In a short circuit, three transformer coils in a row push the two end coils apart. Something must hold them together without loading the core. 300 a year.

Datum: the core's centre; y along the row, z up.

- Force: 106 kN outward at each end, spread from about z = -200 to +200.
- The core has two rows of loops, 10 mm apart in x; the part must fit in that gap, with a thin spacer on each face.
- The core's windows are 498 mm high inside, and its yokes reach z = ±306.
- At each end the force arrives at y = ±401, on a flat bar 100 x 5 x 468 mm. It comes through a stay 20 mm wide at x = 0, so the bar's long edges carry little. An equal bar is available for the outer side; both can be welded on.
- Each end plate, at y = ±470 to ±475, has an opening 110 mm wide and 570 mm high, with its middle at z = +3. The tank wall is at ±502.
- The core's flux runs in the y-z plane. Hot oil.
- A copper earth strap, 0.5 mm thick, runs along y just under z = -300. It is brazed to the part, which must not float beside the high-voltage windings.

The two pushes are equal and opposite, so a closed ring can balance them within itself. The ring lies in the plane of the flux, so no flux passes through it and it needs no insulating break. I laser-cut it in one piece from 8 mm plate, which leaves 1 mm on each side for the spacers. None of its corners has a joint.

The window is 812 x 498 mm with 15 mm corners. Above and below it run ties 51 mm high, hidden between the yokes. Each carries 53 kN on 408 mm2, or 130 MPa. The end posts bow under the push and turn the corners by about 0.004 rad, which bends the ties too: 210000 x 0.004 x 51 / 891 gives about 50 MPa more at their edges, 180 in all.

The end posts are 79 mm deep and become I-beams with the welded bars. As beams 549 mm long between the ties they reach about 200 MPa in their middle. The bars end at z = ±234, and there the bare plate, 79 x 8 mm, takes 53 kN at 40.5 mm from the tie's middle line: 2.15 kNm, or 258 MPa. That is over the yield of S235, so I use S355.

The outer corners are cut at a slant. At the end plate the frame is then 534 mm high and passes the 570 mm opening; at its full 600 mm it would not.

The model, in build123d:

```python
"""Thrust frame. One closed plate round all three coils. A short circuit pushes on each post with 106 kN, which its two ties carry to the other: none goes into bolts, clamps or core."""

from build123d import *

RIBBON_W = 170
ROW_GAP = 10
BUILD = 55
BAND_T = 1
CORE_WINDOW_H = 500
INNER_WINDOW = 150
LEG = BUILD + BAND_T
COIL_PITCH = INNER_WINDOW + 2 * LEG
CORE_X = RIBBON_W + ROW_GAP / 2
BOARD_T = 4
BOBBIN_PLAY, BOBBIN_T, LV_BUILD, DUCT, TUBE_T, HV_BUILD = 3, 4, 20, 4, 2, 30  # impedance 4.3%, load loss 4.4 kW
BAR_T = 4
EYE_X, EYE_Y, EYE_R = CORE_X + BOBBIN_PLAY + BOBBIN_T + BAR_T, LEG + BAND_T + BOBBIN_PLAY + BOBBIN_T, 7  # inside of the LV winding
TUBE_OUT = LV_BUILD + DUCT
HV_OUT = TUBE_OUT + TUBE_T + DUCT
HV_SHIFT = -(BAR_T + TUBE_T) / 2  # what is wound over the finish bar and its shield is longer by them, toward the LV side
HV_EYE_X = EYE_X + DUCT - HV_SHIFT
COIL_X, COIL_Y, COIL_R = (eye + HV_OUT + HV_BUILD for eye in (HV_EYE_X + DUCT, EYE_Y, EYE_R))  # outside of the HV winding
STAY_T = (COIL_PITCH - BOARD_T) / 2 - COIL_Y
SUPPORT_T = 6
SUPPORT_Y = COIL_PITCH + COIL_Y + STAY_T + SUPPORT_T / 2
THRUST_T, THRUST_H, THRUST_OUT, THRUST_CORNER, THRUST_R = 8, 600, 485, 455, 15  # the frame stands between the core's rows, and props the end coils' flat sides in their middle
THRUST_WINDOW_H = CORE_WINDOW_H - 2 * BAND_T
THRUST_FLANGE = (100, 5, THRUST_WINDOW_H - 2 * THRUST_R)
PACKING_Y = SUPPORT_Y + (SUPPORT_T + BOARD_T) / 2
THRUST_IN = PACKING_Y + BOARD_T / 2 + THRUST_FLANGE[1]  # the inner flange stays 15 from the HV winding and 3 from the core
CUT = Mode.SUBTRACT


class Bevel(float):
    """The size of a chamfer, in the place of a corner's radius."""


def outline(points, plane=Plane.XY):
    """A closed outline through (u, v), or (u, v, size) where the corner is rounded or chamfered."""
    with BuildSketch(plane) as s:
        Polygon(*[p[:2] for p in points], align=None)
        for u, v, size in (p for p in points if len(p) == 3):
            (chamfer if isinstance(size, Bevel) else fillet)(s.vertices().sort_by_distance((u, v, 0))[0], float(size))
    return s.sketch


post = [(THRUST_CORNER, -THRUST_H / 2, 5), (THRUST_OUT, -THRUST_FLANGE[2] / 2), (THRUST_OUT, THRUST_FLANGE[2] / 2), (THRUST_CORNER, THRUST_H / 2, 5)]
with BuildPart() as p:
    extrude(outline(post + [(-y, -z, *radius) for y, z, *radius in post], Plane.YZ), THRUST_T / 2, both=True)
    with BuildSketch(Plane.YZ):
        RectangleRounded(2 * THRUST_IN, THRUST_WINDOW_H, THRUST_R)
    extrude(amount=THRUST_T, both=True, mode=CUT)

result = p.part
```
